Two of these posts hold up the canopy with camera and lights over a machine's table.

- Datum: machine's centre plane, machine's front, floor.
- Foot: a steel plate, top face at z = 842.9, 50 mm wide.
- Top: ends level with the canopy's arms at z = 1,715.8. An arm butts against the post's front face at y = 736.2.
- A wall sheet lies against that same front face below z = 1,620 and is joined to it.
- Post centre at x = ±440. It passes a slot in the canopy's floor from |x| = 418 to 510 and y = 736 to 830; cables use the slot beyond |x| = 496.
- Load: 250 N at a corner of the canopy, in any direction. Pushed straight back, up to 275 N then falls by leverage on the top of one post.
- The camera shouldn't wander when the canopy is touched.
- 300 a year, indoors.

Pushed straight back, a post takes up to 275 N at its top, 873 mm above its foot: 240 N m. Arm and wall sheet both want a flat face to be welded to, so a square tube suits better than a round one.

I take 38.1 x 1.5 mm tube in S235. Its section modulus of about 2,500 mm³ gives 96 MPa, less than half of yield, with room for a slanting push. Stiffness matters more here. Under that push the top would move about 6 mm as a plain cantilever, less with the wall sheet joined to it, and it springs back when the hand lets go.

The tube fills the slot from |x| = 421 to 459 and leaves the cables their side. It is sawn square to 872.9 mm and needs no holes, as everything is welded to it. Coating follows when the mast is complete.

The model, in build123d:

```python
"""Upright. Origin: middle of the tube, which stands at x = +-440, y = 755.3, z = 1279.3 in the machine; z points up."""

from build123d import *

SHEET = 1.21
SLAB = 9.53
TUBE, TUBE_WALL, TUBE_R = 38.1, 1.5, 3
SKIRT, DECK = 90, 825
FRAME_Z = (SKIRT + SHEET, DECK - SHEET)
TOP = 1717
MAST_SEAT = FRAME_Z[1] + SLAB
ARM_TOP = TOP - SHEET


def run(section, axis, start, end, mode=Mode.ADD):
    """Extrudes a section along X (drawn in y, z), Y (x, z) or Z (x, y)."""
    plane = {"X": Plane.YZ.offset(start), "Y": Plane.XZ.offset(-start), "Z": Plane.XY.offset(start)}[axis]
    extrude(plane * section, amount=end - start, dir=[int(a == axis) for a in "XYZ"], mode=mode)


def tube_section(wide=TUBE, high=TUBE, wall=TUBE_WALL):
    with BuildSketch() as shape:
        RectangleRounded(wide, high, TUBE_R)
        RectangleRounded(wide - 2 * wall, high - 2 * wall, TUBE_R - wall, mode=Mode.SUBTRACT)
    return shape.sketch


UPRIGHT_L = ARM_TOP - MAST_SEAT - SLAB

with BuildPart() as upright:
    run(tube_section(), "Z", -UPRIGHT_L / 2, UPRIGHT_L / 2)

result = upright.part
```
